We need the axle for an undriven wheel of a 3 t rail cart. It turns with its wheel, at 38 rpm.

Everything counts from the rail's centre plane. The wheel hub has a 60 H7 bore and reaches from 54 mm inboard to 46 outboard, with an 18 x 11 x 80 key. On each side is a spherical roller bearing, 50 x 90 x 23, whose near face is at 72 mm. An M50 x 1.5 nut, 11 wide, with its own locking insert, holds each one from outside. Inboard, a lip seal for a 60 mm shaft runs between 62 and 70 mm. Outboard, a loose sleeve fills the space between hub and bearing and carries the other seal. Covers leave room up to 110 mm each way.

The wheel load is 38 kN, plus 5 kN sideways at the flange, 100 mm from the axis. 120 a year.

Wheel and both bearings have to slide on from the ends, so the diameters step down outward from one collar. I turn it from C45 between centres, grind the seats and mill the keyway.

The 70 mm collar, 4 wide, stops the hub inboard. The wheel seat is 0.06 over 60 for a firm press fit. Inboard a 60 mm land carries the seal, and its shoulder at 72 stops the bearing. Outboard the 50 mm journal runs straight to the hub, so the sleeve slips over it and the nut clamps sleeve and bearing against the wheel. Ends at 108 leave 2 mm to the covers.

The bearing centres are 83.5 mm out. Each takes 19 kN, and the flange push adds 3 to the inboard one. Then 22 kN x 83.5 mm bends the keyed seat to about 100 MPa, and 19 kN bends the 50 mm journal beside the hub to 60 MPa. Both are moderate for C45 in rotating bending.

A grinding wheel can't cut a sharp inside corner, and cracks would start there. So four corners at the steps have a radius of 0.8 mm: on both sides of the collar, at the inboard bearing's shoulder, and where the outboard journal meets the wheel seat. The hub's 1 mm chamfer and the bearing's 1.1 mm corner clear that, and the outboard radius ends 0.2 mm short of the sleeve.

The part in build123d (millimetres):

```python
"""Idle axle."""

import math
from build123d import *

WHEEL_BACK = -54
WHEEL_FACE = 46
SEAT_D, SEAT_PRESS, COLLAR_D, COLLAR_END, SEAL_SEAT_D = 60, 0.06, 70, 58, 60  # wheel seat 60 H7/s6
BEARING_D = 50
BEARING_W = 23
BEARING_AT = 72
BEARING_PRESS = 0.02
BEARING_END = BEARING_AT + BEARING_W
RELIEF_D = 47.5
RELIEF_W = 4
AXLE_END = 108
SHAFT_D, SLIDE_FIT = 45, 0.03  # for the stub of a driven axle; this one has none
WHEEL_KEY = (18, 11, 80)
KEY_DEPTH = {18: 7, 14: 5.5}
LEAD_IN, CENTRE_DEEP = 1, 4  # chamfers; 60 degree centres in the axles' ends
STEP_R = 0.8  # inside corners at the steps; hub, sleeve and bearing clear it


def outline(points, plane=Plane.XY):
    """A closed outline; a third number rounds that corner."""
    with BuildSketch() as sketch:
        Polygon(*[p[:2] for p in points], align=None)
        for x, y, radius in (p for p in points if len(p) == 3):
            fillet(sketch.vertices().sort_by_distance((x, y, 0))[0], radius)
    return plane * sketch.sketch


JOURNAL_D, SHAFT_FIT_D = BEARING_D + BEARING_PRESS, SHAFT_D - SLIDE_FIT
WHEEL_KEYWAY = ((WHEEL_BACK + WHEEL_FACE) / 2, SEAT_D, WHEEL_KEY)  # middle, shaft diameter, key
RELIEF = (BEARING_END - 1, BEARING_END - 1 + RELIEF_W)


def axle_end(end):
    """From the end of an axle in to its bearing: the drive stub if it has one, the lock nut's thread, its relief, the bearing seat."""
    stub = [(SHAFT_FIT_D / 2 - LEAD_IN, end), (SHAFT_FIT_D / 2, end - LEAD_IN), (SHAFT_FIT_D / 2, AXLE_END)] if end > AXLE_END else []
    return stub + [(BEARING_D / 2 - LEAD_IN, AXLE_END), (BEARING_D / 2, AXLE_END - LEAD_IN), (BEARING_D / 2, RELIEF[1]), (RELIEF_D / 2, RELIEF[1]),
                   (RELIEF_D / 2, RELIEF[0]), (JOURNAL_D / 2, RELIEF[0])]


AXLE_OUTER = axle_end(AXLE_END) + [(JOURNAL_D / 2, WHEEL_FACE - 1, STEP_R), (SEAT_D / 2 - LEAD_IN, WHEEL_FACE - 1), ((SEAT_D + SEAT_PRESS) / 2, WHEEL_FACE - 4),
                                   ((SEAT_D + SEAT_PRESS) / 2, WHEEL_BACK, STEP_R), (COLLAR_D / 2, WHEEL_BACK)]


def axle_inner(end):
    return axle_end(end) + [(JOURNAL_D / 2, BEARING_AT, STEP_R), (SEAL_SEAT_D / 2 - LEAD_IN, BEARING_AT), (SEAL_SEAT_D / 2, BEARING_AT - 2),
                            (SEAL_SEAT_D / 2, COLLAR_END, STEP_R), (COLLAR_D / 2, COLLAR_END)]


def keyed_shaft(profile, keyways):
    with BuildPart() as shaft:
        revolve(outline(profile, Plane.XZ), Axis.Z)
        for middle, d, (width, tall, length) in keyways:
            with BuildSketch(Plane.YZ.offset(d / 2 - KEY_DEPTH[width])):
                with Locations((0, middle)):
                    SlotOverall(length, width, rotation=90)
            extrude(amount=tall, mode=Mode.SUBTRACT)
    return shaft.part


end = AXLE_END
keyways = [WHEEL_KEYWAY]

mouth = CENTRE_DEEP * math.tan(math.radians(30))
inner = [(0, end - CENTRE_DEEP), (mouth, end), *axle_inner(end)]

result = keyed_shaft([(0, AXLE_END - CENTRE_DEEP), (mouth, AXLE_END), *AXLE_OUTER, *[(r, -z, *radius) for r, z, *radius in reversed(inner)]], keyways)
```
